The middle of a gripper's top is open, and something must keep 1 mm wires out (IP40) and the drive wedge in. Datum: the gripper's axis on the housing's top face; X along jaw travel, Z up. The wedge rises to Z -0.3 and the jaw tops run at Z -0.1. The opening reaches Y ±8.1, and in the open position slots in the jaws reach X ±8.4 within Y ±3.3. Shut, the jaws' raised pads start at X ±9.5, within Y ±4.5, and customers' fingers may overhang them at Z 1.5. M2 threads with 0.4 mm countersinks are at (±6, ±9). Switch slots, 4.2 mm across at (±3, 12.7), stay open. No working load. 1,500 a year.

There is no load, only 1.5 mm of height under overhanging fingers. A flat sheet of 1 mm 304 leaves 0.5 mm there. Laser cutting needs no tool, which suits 1,500 a year.

The outline is 17.4 x 23.4 mm with round ears at the screws. Between them the sides draw in to 16.4 mm, which keeps 1.3 mm from the shut jaws' pads. With the jaws open, their slots show by about 0.2 mm, far below the 1 mm that IP40 allows. Two round notches keep the switch slots free.

The screws must lie flush, but an M2 countersunk head is 1.2 mm high, more than the sheet. So each hole is 3.1 mm with a 4.4 mm countersink, and the tip of the head's cone passes through into the countersink of the thread below.

The model, in OpenSCAD:

```openscad
// Top cover.

$fn = 96;
eps = 0.01;

SLOT_X = 3;
SLOT_Y = 12.7;
SLOT_D = 4.2;
LID_T = 1;
LID_WAIST = 16.4;
LID_WAIST_L = 10;
LID_EAR = 2.7;
LID_SCREW_X = 6;
LID_SCREW_Y = 9;
LID_SINK = 4.4;
LID_HOLE = 3.1;

x = LID_SCREW_X + LID_EAR;
y = LID_SCREW_Y + LID_EAR;
knee = LID_WAIST_L / 2 + 3 * (x - LID_WAIST / 2);
side = [
    [x, -y],
    [x, -knee],
    [LID_WAIST / 2, -LID_WAIST_L / 2],
    [LID_WAIST / 2, LID_WAIST_L / 2],
    [x, knee],
    [x, y]
];

function four(x, y) = [[x, y], [-x, y], [-x, -y], [x, -y]];

module outline() {
    difference() {
        // round the outer and inner corners alike
        offset(r = -LID_EAR)
            offset(r = 2 * LID_EAR)
                offset(delta = -LID_EAR)
                    polygon(concat(side, [for (p = side) -p]));
        for (u = [SLOT_X, -SLOT_X])
            translate([u, SLOT_Y])
                circle(d = SLOT_D);
    }
}

// countersunk screw hole, its top face at z = 0
module screw_hole() {
    sink = (LID_SINK - LID_HOLE) / 2;
    translate([0, 0, -LID_T - eps])
        cylinder(h = LID_T + 2 * eps, d = LID_HOLE);
    translate([0, 0, -sink])
        cylinder(h = sink + eps, r1 = LID_HOLE / 2, r2 = LID_SINK / 2 + eps);
}

module cover() {
    difference() {
        linear_extrude(height = LID_T)
            outline();
        for (p = four(LID_SCREW_X, LID_SCREW_Y))
            translate([p[0], p[1], LID_T])
                screw_hole();
    }
}

cover();
```
